Needed: 2,000 a year of a power chuck's drive piston. A nut pulls or pushes it with 22 kN over 12 mm. Distances run rearward from its front face.

- Housing bore 88 mm, with a forward stop at 11 mm, open to 80 mm, and to radius 44 across 47 mm at each jaw.
- Jaws, 120° apart: T-heads 23 x 5.45 mm on 14 mm necks, with 9.3 mm of room behind. Their inner faces slope outward at 12.9°, from radius 26 at the front. They are placed by hand when the piston enters.
- A fixed sleeve of 48.7 mm enters 19.5 mm from the front.
- Retaining ring: joint face at 30.5, centring bore 65.2, nine M5 screws on a 76 mm circle, in threes 24° apart between jaws, 7.5 mm in.
- Nut's collar: 54 mm across, forward to 25.5. Behind it a 65 mm flange pushes on the piston at 32.5.
- Greased sliding faces, a million clampings.

Each groove carries a third of the pull, which the slope raises to about 25 kN at a friction of 0.075. The lips that hold the jaw heads are therefore 9 mm thick at the front, nearly all the room there is. The round outside thins them to under 4 mm at the rear. Each lip's 12.5 kN acts about 3 mm from its root. With the jaws closed, the length that carries it has a section modulus of some 180 mm³, so the mean bending stress is about 210 MPa, against a core that yields near 600 MPa. The grooves' ends are drilled round at 5.7 mm, which eases the roots and gives the grinding wheel a run-out.

Hard sliding faces call for case-hardened 16MnCr5. A round, hollow part comes readily from hollow bar: turned, then milled on an angle plate, with the grooves running right through.

The outside is 87.95 mm, for 0.05 mm of play. Three flats on the nose, between the grooves, end in the shoulders that meet the housing's stop. A lead-in, 2.9 mm long, at the front of the lips catches hand-placed jaws and keeps the load off the lips' free ends.

At the rear a 65.15 mm spigot, 2 mm high, centres the ring. The nine tapped holes lie between the grooves.

The model, in CadQuery:

```python
"""Wedge: the drive piston. Its front face is z = 0, and its rear lies towards -z.

WEDGE_FRONT, WEDGE_REAR and BORE_END are depths from the chuck's face, 16 mm ahead of the wedge's front.
"""

import cadquery as cq
from math import atan, cos, degrees, radians, sin, tan

JAWS = 3
JAW_ANGLES = [360 / JAWS * k for k in range(JAWS)]
LOBE_ANGLE = 180 / JAWS
STROKE, JAW_STROKE = 12, 2.75
SLOPE = degrees(atan(JAW_STROKE / STROKE))
PLAY, GAP = 0.05, 0.3  # in ground running fits, and between faces that only pass each other
EDGE, DRILL_POINT = 0.5, 118
BORE_D, BORE_END = 88, 27  # guides the wedge, and its end is the forward stop
SLEEVE_D = 49
WEDGE_FRONT, WEDGE_REAR = 16, 46.5
WEDGE_H, NOSE_H = WEDGE_REAR - WEDGE_FRONT, BORE_END - WEDGE_FRONT
NOSE_FLAT, NOSE_R = 36.5, 0.8  # three flats on the nose end in the shoulders that stop the wedge
SPIGOT_D, SPIGOT_H, SPIGOT_EDGE = 65.15, 2, 0.3  # centres the retaining ring
RING_PCD, RING_PITCH, RING_SCREW, RING_THREAD_L, RING_DRILL_D, RING_DRILL_L = 76, 24, 5, 9.5, 4.2, 12
RING_ANGLES = [a + LOBE_ANGLE + s * RING_PITCH for a in JAW_ANGLES for s in (-1, 0, 1)]
FLOOR_AT = 26  # the groove's floor at the wedge's front
HEAD_W, HEAD_T, NECK_W, LIP_T = 23, 5.5, 14, 9
UNDERCUT = 0.1  # the loaded roots are drilled round, and so much deeper than the ground faces
GROOVE_END_D = HEAD_T + 2 * UNDERCUT
MOUTH_AT, MOUTH_W, MOUTH_H = FLOOR_AT + HEAD_T - 1.2, 4, 3.5  # lead-in on the lips, which keeps the load off their free ends
COLLAR_D = 54
COLLAR_H = 7


def polar(d, angle):
    return d / 2 * cos(radians(angle)), d / 2 * sin(radians(angle))


def turned(*outline, z=0):
    """Revolves an outline of (diameter, z) about the axis."""
    return (
        cq.Workplane("XZ", origin=(0, 0, z))
        .polyline([(d / 2, h) for d, h in outline])
        .close()
        .revolve(360, (0, 0, 0), (0, 1, 0))
    )


groove_section = (
    cq.Sketch()
    .push([(HEAD_T / 2, 0)])
    .rect(HEAD_T, HEAD_W)
    .reset()
    .push([(HEAD_T / 2, HEAD_W / 2), (HEAD_T / 2, -HEAD_W / 2)])
    .circle(GROOVE_END_D / 2)
    .reset()
    .push([((HEAD_T + LIP_T) / 2, 0)])
    .rect(HEAD_T + LIP_T, NECK_W + 2 * GAP)
    .reset()
    .push([(HEAD_T + 1.5 * LIP_T, 0)])
    .rect(LIP_T, BORE_D)
    .reset()
    .clean()
)
slope = radians(SLOPE)
groove = (
    cq.Workplane(cq.Plane((FLOOR_AT, 0, 0), (cos(slope), 0, sin(slope)), (-sin(slope), 0, cos(slope))))
    .placeSketch(groove_section)
    .extrude(2 * WEDGE_H, both=True)
)

flat = (
    cq.Workplane("XY")
    .box(NOSE_FLAT, BORE_D, 2 * NOSE_H, centered=(False, True, True))
    .edges("|Y")
    .fillet(NOSE_R)
    .translate((NOSE_FLAT, 0, 0))
)

mouths = (
    cq.Workplane("XY")
    .polarArray(MOUTH_AT, 0, 360, JAWS)
    .slot2D(HEAD_W + MOUTH_W, MOUTH_W, 90)
    .extrude(-MOUTH_H)
)

# tapped from the rear, with the drill's point
ring_hole = turned(
    (0, 0), (RING_SCREW, 0), (RING_SCREW, RING_THREAD_L), (RING_DRILL_D, RING_THREAD_L),
    (RING_DRILL_D, RING_DRILL_L), (0, RING_DRILL_L + RING_DRILL_D / 2 / tan(radians(DRILL_POINT / 2))),
    z=-WEDGE_H,
).val()
ring_holes = (
    cq.Workplane("XY")
    .pushPoints([polar(RING_PCD, a) for a in RING_ANGLES])
    .eachpoint(lambda loc: ring_hole.moved(loc))
)

d, room, end = BORE_D - PLAY, COLLAR_D + 2 * GAP, -WEDGE_H - SPIGOT_H
wedge = turned(
    (SLEEVE_D + 2 * EDGE, 0), (d - 4 * EDGE, 0), (d - 2 * EDGE, -EDGE), (d - 2 * EDGE, -NOSE_H),
    (d, -NOSE_H - EDGE), (d, EDGE - WEDGE_H), (d - 2 * EDGE, -WEDGE_H), (SPIGOT_D, -WEDGE_H),
    (SPIGOT_D, end + SPIGOT_EDGE), (SPIGOT_D - 2 * SPIGOT_EDGE, end), (room, end), (room, end + COLLAR_H + EDGE),
    (SLEEVE_D, end + COLLAR_H + EDGE), (SLEEVE_D, -EDGE),
)
for angle in JAW_ANGLES:
    wedge = wedge.cut(groove.rotate((0, 0, 0), (0, 0, 1), angle))
wedge = wedge.cut(mouths)
for angle in JAW_ANGLES:
    wedge = wedge.cut(flat.rotate((0, 0, 0), (0, 0, 1), angle + LOBE_ANGLE))
wedge = wedge.cut(ring_holes)

result = wedge
```
